A 150 g camera drone stands on two of these, one along each side, and we need 400,000 a year. Measured from the floor under the drone's middle (x outward, y along the drone), the body offers two pads at y ±42.7 mm, each 17.2 × 10 mm and centred at x 38.9. Their faces lie 70.5 mm up, stepping to 73.1 mm outboard of x 43.1. Each pad has a pocket of 7.5 × 3.1 mm, 11 mm deep, centred at x 42.55, and a pilot hole for a 1.7 mm countersunk screw at x 35. The left and right resting lines must be at least 85 mm apart. A drifting touchdown puts 10 N sideways on one skid at the floor and must leave no bend; mass matters.

The side load decides this part: 10 N at the floor, about 70 mm below the pads. I mould it in polypropylene, which is light and forgives knocks. Two legs and a runner form one loop, and the legs lean out so that the runners' middles stand 99 mm apart.

Each leg deepens from about 4 mm near the floor to 8 mm at the pad, as the bending grows. Pockets 1 mm wide, open inward, save mass and keep the walls even. With both feet down, 5 N × 54 mm over about 22 mm³ gives 12 MPa, against about 30 for the material; one foot alone nearly doubles it: the nearer leg then takes about 9.2 N, and 9.2 N × 54 mm over 22 mm³ gives 23 MPa. That landing sets the legs' width of 4.5 mm along y: legs of 3.1 mm would save some 0.9 g a skid, but with about 13.6 mm³ they would reach 37 MPa and stay bent. The landing on one foot still needs a test.

A tenon of 7.3 × 2.9 mm, 10 mm long, carries each leg's bending into the body, so the small screw only holds the skid up. The screw's head is sunk flush. The mould opens sideways; slides from above and below form the heads, tenons and screw seats.

The part in CadQuery (millimetres):

```python
"""Skid."""

import math
import cadquery as cq

DRAFT = 1
CLEAR = 1.9
SKID_Y, SKID_T, SKID_BEND, SKID_FOOT_Y, SKID_FOOT_H, RUNNER_H = 42.7, 4.5, 9, 36, 2.2, 3.5  # SKID_T, the legs' width along y, is set by a landing on one foot
SKID_INNER = [(39.1, 69.3), (42, 54), (45.1, 33), (47.2, 11), (47.6, 0)]  # x and z
SKID_OUTER = [(47.3, 69.3), (48, 54), (49.9, 33), (51.4, 11), (51.3, 0)]
LEG_POCKETS, LEG_POCKET_W, LEG_POCKET_DEPTHS = (22, 40, 58), 1, (6.4, 4.7, 3.5, 2.9, 2.5)  # the legs are channels, open inward: middles of the pockets, and their depth along SKID_INNER
SKID_TOP, SKID_KEY_X, SKID_KEY_TOP = 70.5, 43.2, 73.1
SOCKET_X, SOCKET_L, SOCKET_W = 38.9, 17.2, 10
SKID_SCREW_X, SKID_SCREW_Z, SUNK_HEAD = 35, 69.35, 3.1
TENON_X = 42.55
TENON_W = 7.3
TENON_T = 2.9
TENON_H = 10


def lean(height, angle=DRAFT):
    return abs(height) * math.tan(math.radians(angle))


def funnel(x, y, z, way, d, size=0.3):
    """The lead-in at the mouth z of a hole that runs on along way."""
    return cq.Solid.makeCone(d / 2 + size, d / 2 - 0.1, size + 0.1, cq.Vector(x, y, z), cq.Vector(0, 0, way))


def slab(x, y, root, tip, w, l, r, edge, draft=0.5):
    """A rib or pad up along z: w by l at its tip, with corners r and a rounded edge there, and wider toward its root."""
    more = lean(root - tip, draft)
    outline = cq.Sketch().rect(w + 2 * more, l + 2 * more).vertices().fillet(r + more)
    return (
        cq.Workplane("XY", origin=(x, y, root))
        .placeSketch(outline)
        .extrude(tip - root, taper=draft)
        .faces(">Z")
        .edges()
        .fillet(edge)
    )


def runner_pockets():
    """A row of pockets in the runner's inner face."""
    return (
        cq.Workplane("YZ", origin=(SKID_INNER[-1][0] - 1, 0, SKID_FOOT_H + RUNNER_H / 2 - 0.2))
        .rarray(11, 1, 6, 1)
        .rect(9.8, 1.1)
        .extrude(2, taper=DRAFT)
    )


def leg_pockets():
    """Three pockets down each leg's inner face."""
    floor = [(x + depth, z) for (x, z), depth in zip(SKID_INNER, LEG_POCKET_DEPTHS)]
    reach = (
        cq.Workplane("XZ")
        .moveTo(*floor[0])
        .spline(floor[1:], includeCurrent=True)
        .lineTo(SKID_SCREW_X, 0)
        .lineTo(SKID_SCREW_X, SKID_INNER[0][1])
        .close()
        .extrude(2 * SKID_Y, both=True)
    )
    return (
        cq.Workplane("YZ", origin=(SKID_INNER[0][0] - 1, 0, 0))
        .pushPoints([(s * SKID_Y, z) for s in (-1, 1) for z in LEG_POCKETS])
        .rect(LEG_POCKET_W + 2 * lean(10, 0.6), LEG_POCKETS[1] - LEG_POCKETS[0] - 1)
        .extrude(14, taper=0.6)
        .intersect(reach)
    )


def countersinks():
    """For the two screws, whose heads lie flush"""
    return [funnel(SKID_SCREW_X, s * SKID_Y, SKID_SCREW_Z - 0.2, 1, CLEAR, (SUNK_HEAD - CLEAR) / 2 + 0.2) for s in (-1, 1)]


top, start = SKID_INNER[0][1], SKID_INNER[0][0] - 1

opening = (
    cq.Workplane("YZ", origin=(start, 0, SKID_FOOT_H + RUNNER_H - 0.2 + top - 4))
    .placeSketch(cq.Sketch().rect(2 * SKID_Y - SKID_T - 0.3, 2 * top - 8).vertices().fillet(SKID_BEND - 2.4))
    .extrude(15, taper=-DRAFT)
)
feet = (
    cq.Workplane("YZ", origin=(start, 0, (SKID_FOOT_H + 1) / 2 - lean(SKID_INNER[-1][0] - start)))
    .pushPoints([(s * SKID_FOOT_Y, 0) for s in (-1, 1)])
    .rect(4, SKID_FOOT_H + 1)
    .extrude(15, taper=DRAFT)
)
loop = (
    cq.Workplane("YZ", origin=(start, 0, SKID_FOOT_H - 0.2 + top))
    .placeSketch(cq.Sketch().rect(2 * SKID_Y + SKID_T + 0.3, 2 * top).vertices().fillet(SKID_BEND))
    .extrude(15, taper=DRAFT)
    .cut(opening)
    .union(feet)
)

head_profile = (
    cq.Workplane("XZ")
    .polyline([
        (SOCKET_X - 9, top + 0.1),
        (SOCKET_X, top - 0.1),
        (SOCKET_X + 9, top + 0.1),
        (SOCKET_X + 9, SKID_KEY_TOP),
        (SKID_KEY_X, SKID_KEY_TOP),
        (SKID_KEY_X, SKID_TOP),
        (SOCKET_X - 9, SKID_TOP),
    ])
    .close()
    .extrude(2 * SKID_Y, both=True)
)
heads = (
    cq.Workplane("XY", origin=(0, 0, top - 1))
    .pushPoints([(SOCKET_X, s * SKID_Y) for s in (-1, 1)])
    .ellipse(SOCKET_L / 2 - 0.1, SOCKET_W / 2 - 0.2)
    .extrude(6)
    .intersect(head_profile)
)

skid = (
    cq.Workplane("XZ")
    .moveTo(*SKID_INNER[0])
    .spline(SKID_INNER[1:], includeCurrent=True)
    .lineTo(SKID_INNER[-1][0], -1)
    .lineTo(SKID_OUTER[-1][0], -1)
    .lineTo(*SKID_OUTER[-1])
    .spline(SKID_OUTER[-2::-1], includeCurrent=True)
    .lineTo(SKID_OUTER[0][0] - 0.4, top + 0.6)
    .lineTo(SKID_INNER[0][0], top + 0.6)
    .close()
    .extrude(2 * SKID_Y, both=True)
    .intersect(loop)
    .union(heads)
    .cut(runner_pockets())
    .cut(leg_pockets())
)
for s in (-1, 1):
    skid = skid.union(slab(TENON_X, s * SKID_Y, SKID_TOP - 0.1, SKID_TOP + TENON_H, TENON_W, TENON_T, 0.6, edge=0.5))

screws = (
    cq.Workplane("XY", origin=(0, 0, top - 1))
    .pushPoints([(SKID_SCREW_X, s * SKID_Y) for s in (-1, 1)])
    .circle(CLEAR / 2)
    .extrude(SKID_TOP + 1 - (top - 1))
)
skid = skid.cut(screws)
for countersink in countersinks():
    skid = skid.cut(cq.Workplane(obj=countersink))

result = skid
```
